The palm presses on this handle of a pair of pruning shears; it is fixed to the hook's steel tang. Datum: pivot axis, tool shut; x to the tips, y to the palm, z = 0 the jaws' sliding plane.

- Tang: z = −3.75 to 0, screw holes at (−23, 14) and (−39, 14) for M3 × 14 screws and nuts, top at y = 19.5; its tail, y = 4.5 to 10.5, ends at x = −73.
- Spring, 11.5 mm outside, 9.3 inside, along x = −28: seat at y = 9.5. Inside it the blade's spur (z = 0 to 3.1) must be stopped at y = 0.39, with 375 N.
- Latch stem, 1.2 mm sheet on z = 0: stopped at x = −12.8.
- A 2 mm soft skin covers the palm side above (−35, 32), (−54, 9), (−99, 1), (−134, 0).
- Lower handle's edge: y = −5.5 at x = −40, −22 at x = −127.
- 200 N at x = −105; rain; 100,000 a year.

Glass-filled nylon, PA6-GF30, is light, stiff and does not rust, and at this volume injection moulding pays for its tool. The mould parts on the middle plane. One slide draws out toward the lower handle and forms the whole hollow, so socket, spring pocket and cells all open that way, with draft.

The handle is 17 mm thick, which sinks the screw heads and nuts below its faces. Bosses 5.5 mm wide hold the tang at the screws. The floor at y = 10.5 bears on the tang's tail, so the palm's force does not hang on the screws alone. Behind the socket, 2.5 mm ribs part five cells and keep the walls even.

A peg of 5.4 × 2.9 mm stands beside the tang's own spur, locates the spring and stops the blade's spur: 375 N on about 9 mm² averages some 40 MPa. A slot in front lets the latch swing and ends at x = −12.8. The palm side is stepped down 2 mm for the soft skin.

The part in FreeCAD (millimetres):

```python
"""Upper handle."""

import FreeCAD as App
import Part
from FreeCAD import Vector
from math import cos, dist, radians, sin, tan

OVERTRAVEL = 1.5
UPPER_SCREWS = [(-23, 14), (-39, 14)]
SCREW_HOLE, HEAD_SEAT, HEAD_POCKET, NUT_SEAT, NUT_POCKET = 3.2, 5.6, 6, 5.5, 5.7
TANG_EDGE, TANG_PLAY = 4.5, 0.15  # from the screws to the spring's seat; play a side at the slot's mouth
TAIL_END = -73
TAIL_PLAY = 0.5
UPPER_PAD = 10.5
BLADE_T = 3.1
HOOK_T = 3.75
UPPER_OUTLINE = [
    [(-15, 4.5, 1), (-12, 10, 1), (-5, 16, 1)],
    [(-5, 16, 1), (-18, 21, 1.5), (-26, 24.5, 2), (-36, 28, 2.5), (-47, 31, 2.5)],
    [(-47, 31, 2.5), (-51.5, 21.5, 4), (-56.5, 17.5, 4.5), (-67, 15.5, 5), (-90, 15.5, 5.5), (-110, 14, 6), (-131, 11, 5), (-137.5, 7.5, 4),
     (-139.5, 2.5, 3), (-137.5, -2, 2.5), (-132, -4, 2), (-118, -4, 2), (-99, -2.5, 2), (-78, 1, 2), (-57, 3.5, 2), (-44, 4.5, 1.5),
     (-30, 4.5, 1.5), (-15, 4.5, 1)]]
CORNER = 1.5
HANDLE_HALF, CROWN_LEVELS, CROWN_ARC = 8.5, 9, 86
DRAFT, CORE_DRAFT, BOSS_DRAFT = 1, 0.75, 0.5
GRIP_EDGE = [(-35, 32), (-40, 25), (-45, 16), (-54, 9), (-68, 6), (-80, 4.5), (-99, 1), (-120, -0.5), (-134, 0), (-142, 4)]
GRIP_T = 2
UPPER_FLOOR = [(0, 11.5), (-15.5, 18), (-24, 20.5), (-40, 24.5), (-46.5, 22), (-47, 15.5), (-58, UPPER_PAD), (-78, UPPER_PAD), (-95, 9.5),
               (-128, 7), (-137, 2.5)]
SOCKET_END, SOCKET_W, BOSS_W, RIB, ROOT_R, MOUTH = -45.5, 10.2, 5.5, 2.5, 0.9, 8
CELLS = 5
UPPER_CELL = (15.5, 5.5)
SPRING_X = -28
SPRING_Z = (BLADE_T - HOOK_T) / 2
SPRING_POCKET = 12.4
SPRING_TOP = UPPER_SCREWS[0][1] - TANG_EDGE
PEG_W, PEG_T, PEG_ROUND, SEAT_WALL = 5.4, 2.9, 1, 3.2
PEG_TIP = (PEG_W / 2 - PEG_ROUND - SPRING_X) * tan(radians(OVERTRAVEL / 2))
LATCH_AT = (-15, 9.5)
LATCH_T, LATCH_FOLD = 1.2, 1.8
LATCH_SWING = 20
TAB_AT, TAB_SLOPE, STEM_W = (12.5, 10.5), 31, 5.5


def clamped_spline(points, along, first, last):
    """The smooth cubic that passes the points at the parameters along, with first and last as its end derivatives."""
    steps = [b - a for a, b in zip(along, along[1:])]
    slopes = [first] + [Vector(0, 0, 0)] * (len(points) - 2) + [last]
    inner = range(1, len(points) - 1)
    for _ in range(50):  # converges well before
        for i in inner:
            h, k = steps[i - 1], steps[i]
            pull = (points[i] - points[i - 1]) * (3 * k / h) + (points[i + 1] - points[i]) * (3 * h / k)
            slopes[i] = (pull - slopes[i - 1] * k - slopes[i + 1] * h) * (1 / (2 * (h + k)))
    poles = [points[0], points[0] + first * (steps[0] / 3)]
    for i in inner:
        h, k = steps[i - 1], steps[i]
        near, far = points[i] + slopes[i] * (k / 3), points[i + 1] - slopes[i + 1] * (k / 3)
        poles.append(near + (near - far) * (h / k))
    poles += [points[-1] - last * (steps[-1] / 3), points[-1]]
    curve = Part.BSplineCurve()
    curve.buildFromPolesMultsKnots(poles, [4] + [1] * len(inner) + [4], along, False, 3)
    return curve


def contour(outline, z, inset):
    """The outline at height z, each point drawn in by inset(its rounding), with blended corners."""
    ring = [p for run in outline for p in run[:-1]]
    moved = {}
    for before, here, after in zip(ring[-1:] + ring, ring, ring[1:] + ring[:1]):
        a, b = (Vector(p[1] - q[1], q[0] - p[0], 0).normalize() for p, q in [(before, here), (here, after)])
        moved[here] = Vector(here[0], here[1], z) + (a + b) * (inset(here[2]) / (1 + a.dot(b)))
    runs = []
    for run in outline:
        points = [moved[p] for p in run]
        first, last = (points[1] - points[0]).normalize(), (points[-1] - points[-2]).normalize()
        along = [0.0]
        for p, q in zip(run, run[1:]):
            along.append(along[-1] + dist(p[:2], q[:2]))
        points = [points[0] + first * CORNER, *points[1:-1], points[-1] - last * CORNER]
        runs.append((points, first, last, clamped_spline(points, along, first, last)))
    edges = []
    for (a, _, leaving, curve), (b, entering, _, _) in zip(runs, runs[1:] + runs[:1]):
        blend = Part.BSplineCurve()
        blend.interpolate(Points=[a[-1], b[0]], InitialTangent=leaving, FinalTangent=entering)
        edges += [curve.toShape(), blend.toShape()]
    return Part.Wire(edges)


def handle_body(outline, skin=0):
    """A handle's rounded outer form, or what lies a skin's thickness under it."""
    top, levels = radians(CROWN_ARC), []
    for k in range(CROWN_LEVELS):
        turn = top * k / (CROWN_LEVELS - 1)
        z, fall = (HANDLE_HALF - skin) * sin(turn) / sin(top), (1 - cos(turn)) / (1 - cos(top))
        levels.append(contour(outline, z, lambda rounding: skin + z * tan(radians(DRAFT)) + fall * (1 + fall) / 2 * max(rounding - skin, 1)))
    half = Part.makeLoft(levels, True, False, False, 8)
    return half.fuse(half.mirror(Vector(0, 0, 0), Vector(0, 0, 1)))


def rounded(width, height, radius, centre, length, draft):
    """A rectangle with rounded corners, centred on the point, extruded along y and narrowed by the draft."""
    rise = Vector(0, length, 0)
    tip = radius - abs(length) * tan(radians(draft))
    sides = [Vector(1, 0, 0), Vector(0, 0, -1), Vector(-1, 0, 0), Vector(0, 0, 1)]
    pivots = [centre + Vector((a.x + b.x) * (width / 2 - radius), 0, (a.z + b.z) * (height / 2 - radius))
              for a, b in zip(sides, sides[1:] + sides[:1])]
    core = Part.Face(Part.makePolygon(pivots + pivots[:1])).extrude(rise)
    rim = []
    for out, before, pivot in zip(sides, pivots[-1:] + pivots[:-1], pivots):
        section = Part.Face(Part.makePolygon([pivot, pivot + out * radius, pivot + out * tip + rise, pivot + rise, pivot]))
        rim += [section.extrude(before - pivot), section.revolve(pivot, Vector(0, 1, 0), 90)]
    return core.multiFuse(rim).removeSplitter()


def block(width, height, x, y, z, length, draft):
    """A rectangle centred on the point, extruded along +y and narrowed by the draft."""
    inset = length * tan(radians(draft))
    return Part.makeWedge(x - width / 2, y, z - height / 2, z - height / 2 + inset, x - width / 2 + inset,
                          x + width / 2, y + length, z + height / 2, z + height / 2 - inset, x + width / 2 - inset)


def grip_zone():
    """The room that the soft grip takes from the upper handle's form."""
    points = [Vector(x, y, -2 * HANDLE_HALF) for x, y in GRIP_EDGE]
    edge = Part.BSplineCurve()
    edge.interpolate(points)
    back = Part.makePolygon([points[-1], Vector(points[-1].x, points[0].y, points[0].z), points[0]])
    zone = Part.Face(Part.Wire([edge.toShape(), *back.Edges])).extrude(Vector(0, 0, 4 * HANDLE_HALF))
    return zone.cut(handle_body(UPPER_OUTLINE, GRIP_T))


def peg():
    """What a handle puts into the spring, beside its tang's spur"""
    return rounded(PEG_W, PEG_T, PEG_ROUND, Vector(SPRING_X, SPRING_TOP, SEAT_WALL / 2), PEG_TIP - SPRING_TOP, BOSS_DRAFT)


def floor_depth(radius):
    """All that lies below the hollow's floor, whose bends are rounded."""
    points = [Vector(x, y, -HANDLE_HALF) for x, y in UPPER_FLOOR]
    edges, start = [], points[0]
    for before, here, after in zip(points, points[1:], points[2:]):
        a, b = (before - here).normalize(), (after - here).normalize()
        half = a.getAngle(b) / 2
        setback = radius / tan(half)
        middle = here + (a + b).normalize() * (radius / sin(half) - radius)
        edges.append(Part.makeLine(start, here + a * setback))
        edges.append(Part.Arc(here + a * setback, middle, here + b * setback).toShape())
        start = here + b * setback
    edges += Part.makePolygon([start, points[-1], Vector(points[-1].x, -MOUTH, -HANDLE_HALF),
                               Vector(points[0].x, -MOUTH, -HANDLE_HALF), points[0]]).Edges
    return Part.Face(Part.Wire(edges)).extrude(Vector(0, 0, 2 * HANDLE_HALF))


def upper_hollow():
    """Tang socket, tail slot, spring pocket and ribbed cells of the upper handle"""
    seat = MOUTH + SPRING_TOP
    (fore, _), (aft, _) = UPPER_SCREWS

    # at the screws, slotted for the tang, and the spring's seat wall between them
    bosses = [block(BOSS_W, 2 * HANDLE_HALF, x, SPRING_TOP, 0, 20, -BOSS_DRAFT) for x in (fore, aft)]
    wall = block(fore - aft, SEAT_WALL, (fore + aft) / 2, SPRING_TOP, SEAT_WALL / 2, 20, -BOSS_DRAFT)
    slot = block(fore - aft + 2 * BOSS_W, HOOK_T + 2 * TANG_PLAY, (fore + aft) / 2, SPRING_TOP - 1, -HOOK_T / 2, 22, BOSS_DRAFT)
    bosses = wall.multiFuse(bosses).cut(slot)

    depth = floor_depth(1.5)

    # slot through the ribs for the tang's tail
    tail = rounded(SOCKET_END - TAIL_END + 5, HOOK_T + 2 * TAIL_PLAY, 1.5,
                   Vector((TAIL_END + SOCKET_END) / 2, -MOUTH, -HOOK_T / 2), 40, BOSS_DRAFT).common(depth)

    cells = [SOCKET_END + UPPER_CELL[0] / 2 - k * (UPPER_CELL[0] + RIB) for k in range(1, CELLS + 1)]
    rooms = []
    for width, height, x in [(-SOCKET_END, SOCKET_W, SOCKET_END / 2)] + [(*UPPER_CELL, x) for x in cells]:
        room = rounded(width, height, 1.5, Vector(x, -MOUTH, 0), 40, CORE_DRAFT).common(depth)
        # the floor's rim, without the bends across the floor
        roots = [edge for edge in room.Edges if edge.BoundBox.YMin > 0
                 and (not isinstance(edge.Curve, Part.Line) or abs(edge.CenterOfMass.z) > 1)]
        rooms.append(room.makeFillet(ROOT_R, roots))
    spring = Part.makeCone(SPRING_POCKET / 2, SPRING_POCKET / 2 - seat * tan(radians(CORE_DRAFT)), seat,
                           Vector(SPRING_X, -MOUTH, SPRING_Z), Vector(0, 1, 0))
    # Slot for the latch's stem; its end stops the latch when drawn back
    stem_slot = Part.makeBox(12, 14, LATCH_T + 1.2, Vector(LATCH_AT[0] + STEM_BACK, LATCH_AT[1], -0.3))
    return rooms[0].multiFuse(rooms[1:] + [tail]).cut(bosses).fuse(spring).fuse(stem_slot)


def screw_holes(screws):
    """Through holes with a nut pocket in the +z face and a head pocket in the -z face."""
    holes = []
    for x, y in screws:
        hole = Part.makeCylinder(SCREW_HOLE / 2, 2 * HANDLE_HALF, Vector(x, y, -HANDLE_HALF))
        corner = NUT_POCKET / cos(radians(30)) / 2
        hexagon = [Vector(x + corner * cos(radians(60 * k)), y + corner * sin(radians(60 * k)), NUT_SEAT) for k in range(6)]
        nut = Part.Face(Part.makePolygon(hexagon + hexagon[:1])).extrude(Vector(0, 0, 4))
        head = Part.makeCylinder(HEAD_POCKET / 2, 4, Vector(x, y, -HEAD_SEAT - 4))
        holes.append(hole.multiFuse([nut, head]))
    return Part.makeCompound(holes)


# x forward along the thumb tab, y = 0 its top
TAB = App.Placement(Vector(*TAB_AT, 0), App.Rotation(Vector(0, 0, 1), -TAB_SLOPE))
FOLD_R = LATCH_FOLD + LATCH_T
STEM = TAB.multVec(Vector(-STEM_W, -FOLD_R, 0))
# the stem's rear edge stands upright here when drawn back
STEM_BACK = STEM.x * cos(radians(LATCH_SWING)) - STEM.y * sin(radians(LATCH_SWING))

handle = (
    handle_body(UPPER_OUTLINE)
    .cut(grip_zone())
    .cut(upper_hollow())
    .cut(screw_holes(UPPER_SCREWS))
    .fuse(peg())
    .removeSplitter()
)

result = handle
Part.show(result)
```
